We need a one-way drain for the side wall of a pool robot's chassis. While the pump runs, the inside is at up to 14 kPa below the pool, and no water may come in here past the filters. When the robot is lifted out, water standing up to 180 mm above the drain must run out by itself.

The wall is 3.2 mm thick and upright. It has a 5 mm hole in the middle and five 7 mm holes round it, centred on a radius of 8.6 mm. Outside, 17 mm are free in front of the wall; inside, 20 mm. The water is chlorinated and carries grit. The drain must go in by hand from outside, without tools or glue. Each robot has four, so 80,000 a year.

Suction should shut the drain and a small head should open it, so I make it an umbrella valve in one piece of EPDM, which stands chlorinated water. The dish is 30 mm across. The holes reach out to 12.1 mm, so the rim seals on a band 2.9 mm wide beyond them.

The dish is 2 mm thick in the middle and thins to 1 mm at the rim, so the rim lifts first. At 180 mm of water the five holes push with 1.8 kPa x 192 mm² = 0.35 N. At 14 kPa of suction each hole pulls on the dish with only 0.5 N, which the rubber bridges.

The stem is 5.7 mm thick in its 5 mm hole and so seals there too. Behind the wall a barb of 6.6 mm holds it, with a tip tapering to 3.4 mm for pushing in. The mould parts at the outer edge of the rim, so the flash stays off the sealing face.

The model, in CadQuery:

```python
"""Drain diaphragm, built lying down: z = 0 is the wall's outer face, and z runs outward from it.

DRAIN_Z and CHASSIS_SPLIT are heights on the robot; they only serve to find the wall's thickness.
"""

import math
import cadquery as cq

DRAFT = 1
FINE_DRAFT = 0.6
CHASSIS_Y = 151
CHASSIS_WALL = 3.6
CHASSIS_SPLIT = 84
DRAIN_Z = 47
DRAIN_D = 30
DRAIN_STEM = 5


def lean(length, angle=DRAFT):
    return abs(length) * math.tan(math.radians(angle))


def chassis_inside(z):
    """Half width of the chassis' room, which is narrowest where its two cores meet."""
    return CHASSIS_Y - CHASSIS_WALL + lean(z - CHASSIS_SPLIT, FINE_DRAFT)


# An umbrella valve: suction shuts it, and it lets the water out when the robot is lifted
stem, wall = DRAIN_STEM / 2, CHASSIS_Y - chassis_inside(DRAIN_Z)
valve = (
    cq.Workplane("XZ")
    .polyline([(0, 2), (5, 2), (DRAIN_D / 2, 1), (DRAIN_D / 2, 0), (stem + 0.35, 0), (stem + 0.35, -wall), (stem + 0.8, -wall - 0.3), (stem - 0.8, -wall - 3), (0, -wall - 3)])
    .close()
    .revolve(360, (0, 0, 0), (0, 1, 0))
)

result = valve
```
